This circuit board is also the chassis of a 170 g line-following car that pupils solder. Datum: x ahead of the axle, y to the left.

- Wheels: 38.5 across the tyre, which lies beyond y ±36.9; inner discs 37 across, inner faces at y ±35.3; axle 12.6 below the board.
- Taped below: two gear motors, y ±10.1 to ±28.9; the tape covers x −8 to 25. Four motor wires, cores under 0.8, end between them.
- On top: cell holder, 31.2 along x by 56, centred on the axle. Its two 1.2 mm leads must reach the underside at the right rear.
- M5 skid bolt at x 64.2.
- Two photoresistors (lead pitch 3.4), 20 apart near the bolt, each with an LED ahead.
- Also: ten resistors (7.62), two three-lead transistors and two more LEDs (2.54), two capacitors (2.5), two trimmers (5 x 5 triangle), DIP-8 socket, six-pin switch (2.54, rows 5).
- Room: 115 x 80.
- 100,000 a year.

The board must carry the car and take hand soldering, so it is 1.6 mm FR4, etched on one side, drilled and routed. The copper is underneath, and each lead gets a hole: 0.8 for thin leads, 0.9 for LEDs and switch, 1.0 for the trimmers.

The outline is 104 x 72. It narrows to 57.2 between the wheels, which still covers the tape below. Behind the holder it runs on to carry the switch and trimmers within reach, and widens again to make room for the supply leads. The wings start 14.4 behind the axle, and their rounded corners pass the wheel by about 1 mm. The nose is an arc of 54 mm radius that ends in rounded ears, where the two signal LEDs stand.

Motor wires enter 0.85 mm holes at x 10, y ±2 and ±6.5, in the open lane between the motors, where an iron reaches them. One 3 mm hole in the right wing passes both supply leads, 2.4 side by side. The skid's hole is 5.5, a clearance fit for M5.

CAD program (build123d, mm):

```python
"""Board."""

import math
from build123d import *

SIDES = (-1, 1)  # right, left; x points forward from the axle
TYRE_D = 38.5
CASE_W = 22.4
AXLE_Z = TYRE_D / 2
MOTOR_TAPE_T = 1.5
BOARD_T = 1.6
BOARD_Z = AXLE_Z + CASE_W / 2 + MOTOR_TAPE_T - 0.1
BOARD_TOP = BOARD_Z + BOARD_T
BOARD_L, BOARD_W, WAIST_W = 104, 72, 57.2
BOARD_REAR, WING_FRONT = -31.5, -14.4
NOSE_R, EAR_R, WAIST_R, WING_R = 54, 3, 7, 2
SKID_X, SKID_HOLE = 64.2, 5.5
LEAD_HOLE_AT, LEAD_HOLE_D = (-17.5, -31), 3
GRID = 2.54
RESISTOR_PITCH, DIP_ROWS, CAPACITOR_PITCH, SENSOR_PITCH, TRIMMER_PITCH, SWITCH_ROWS = 3 * GRID, 3 * GRID, 2.5, 3.4, 5, 5
ROW_1, ROW_2, ROW_3 = 51.8, 56, 60.2
INNER_Y, OUTER_Y = 7.3, 19.5
SENSOR_X, FLOOR_LED_X, SENSOR_Y = 61.7, 68.2, 10
RESISTORS = {
    "R3": (ROW_1, -INNER_Y, -90), "R4": (ROW_1, INNER_Y, 90),
    "R7": (ROW_2, -INNER_Y, -90), "R8": (ROW_2, INNER_Y, 90),
    "R11": (ROW_2, -OUTER_Y, -90), "R12": (ROW_2, OUTER_Y, 90),
    "R5": (ROW_3, -OUTER_Y, 90), "R6": (ROW_3, OUTER_Y, -90),
    "R9": (38.2, 0, -90), "R10": (33.2, 0, 90),
}
TRANSISTORS = {ref: (43.3, side * 6.8, 180) for ref, side in zip(("Q1", "Q2"), SIDES)}
CAPACITORS = {ref: (65.5, side * 16, 0) for ref, side in zip(("C1", "C2"), SIDES)}
RED_LEDS = {ref: (57.7, side * 31, -side * 90) for ref, side in zip(("D1", "D2"), SIDES)}
FLOOR_LEDS = {ref: (FLOOR_LED_X, side * SENSOR_Y, 180) for ref, side in zip(("D4", "D5"), SIDES)}
SENSORS = {ref: (SENSOR_X, side * SENSOR_Y, -side * 90) for ref, side in zip(("R13", "R14"), SIDES)}
TRIMMERS = {ref: (-21.8, side * 20, 90 + side * 90) for ref, side in zip(("RV1", "RV2"), SIDES)}
CHIP = (23.2, 0, -90)
SWITCH = (-27, 0, 90)
MOTOR_PAD_X, MOTOR_PLUS_Y, MOTOR_MINUS_Y, WIRE_HOLE = 10, 6.5, 2, 0.85  # in the open lane between the gear cases, where an iron reaches them


def in_row(count, pitch, y=0):
    return [((k - (count - 1) / 2) * pitch, y) for k in range(count)]


DIP_LEADS = [(side * DIP_ROWS / 2, side * y) for side in SIDES for y, _ in in_row(4, GRID)]
SWITCH_LEADS = in_row(3, GRID, -SWITCH_ROWS / 2) + in_row(3, GRID, SWITCH_ROWS / 2)
TRIMMER_LEADS = [(-TRIMMER_PITCH / 2, TRIMMER_PITCH / 2), (0, -TRIMMER_PITCH / 2), (TRIMMER_PITCH / 2, TRIMMER_PITCH / 2)]
LAYOUT = [
    (RESISTORS, in_row(2, RESISTOR_PITCH), 0.8),
    (TRANSISTORS, in_row(3, GRID), 0.8),
    (CAPACITORS, in_row(2, CAPACITOR_PITCH), 0.8),
    (RED_LEDS | FLOOR_LEDS, in_row(2, GRID), 0.9),
    (SENSORS, in_row(2, SENSOR_PITCH), 0.8),
    (TRIMMERS, TRIMMER_LEADS, 1),
    ({"U1": CHIP}, DIP_LEADS, 0.8),
    ({"SW1": SWITCH}, SWITCH_LEADS, 0.9),
]


def polar(radius, angle, about=(0, 0)):
    return (about[0] + radius * math.cos(math.radians(angle)), about[1] + radius * math.sin(math.radians(angle)))


def on_board(place, z=BOARD_TOP):
    x, y, angle = place
    return Location((x, y, z), (0, 0, angle))


def board_outline():
    nose = (BOARD_REAR + BOARD_L - NOSE_R, 0)
    ear_angle = math.degrees(math.asin((BOARD_W / 2 - EAR_R) / (NOSE_R - EAR_R)))
    ear = polar(NOSE_R - EAR_R, ear_angle, nose)
    waist_angle = 180 - math.degrees(math.asin((WAIST_W / 2 + WAIST_R - ear[1]) / (WAIST_R + EAR_R)))
    waist_end = (polar(WAIST_R + EAR_R, waist_angle, ear)[0], WAIST_W / 2)
    ear_start, ear_end = polar(EAR_R, waist_angle, ear), polar(EAR_R, ear_angle, ear)
    with BuildSketch(mode=Mode.PRIVATE) as outline:
        with BuildLine():
            FilletPolyline((BOARD_REAR, 0), (BOARD_REAR, BOARD_W / 2), (WING_FRONT, BOARD_W / 2), (WING_FRONT, WAIST_W / 2), waist_end, radius=WING_R)
            RadiusArc(waist_end, ear_start, -WAIST_R)
            RadiusArc(ear_start, ear_end, EAR_R)
            RadiusArc(ear_end, polar(NOSE_R, 0, nose), NOSE_R)
            mirror(about=Plane.XZ)
        make_face()
    return outline.sketch


with BuildPart() as board:
    extrude(board_outline(), BOARD_T, dir=(0, 0, 1))
    with Locations((SKID_X, 0)):
        Hole(SKID_HOLE / 2)
    with Locations(LEAD_HOLE_AT):
        Hole(LEAD_HOLE_D / 2)
    with Locations(*[(MOTOR_PAD_X, side * y) for side in SIDES for y in (MOTOR_PLUS_Y, MOTOR_MINUS_Y)]):
        Hole(WIRE_HOLE / 2)
    for places, leads, hole in LAYOUT:
        with Locations(*[on_board(place, 0) for place in places.values()]), Locations(*leads):
            Hole(hole / 2)

result = board.part
```
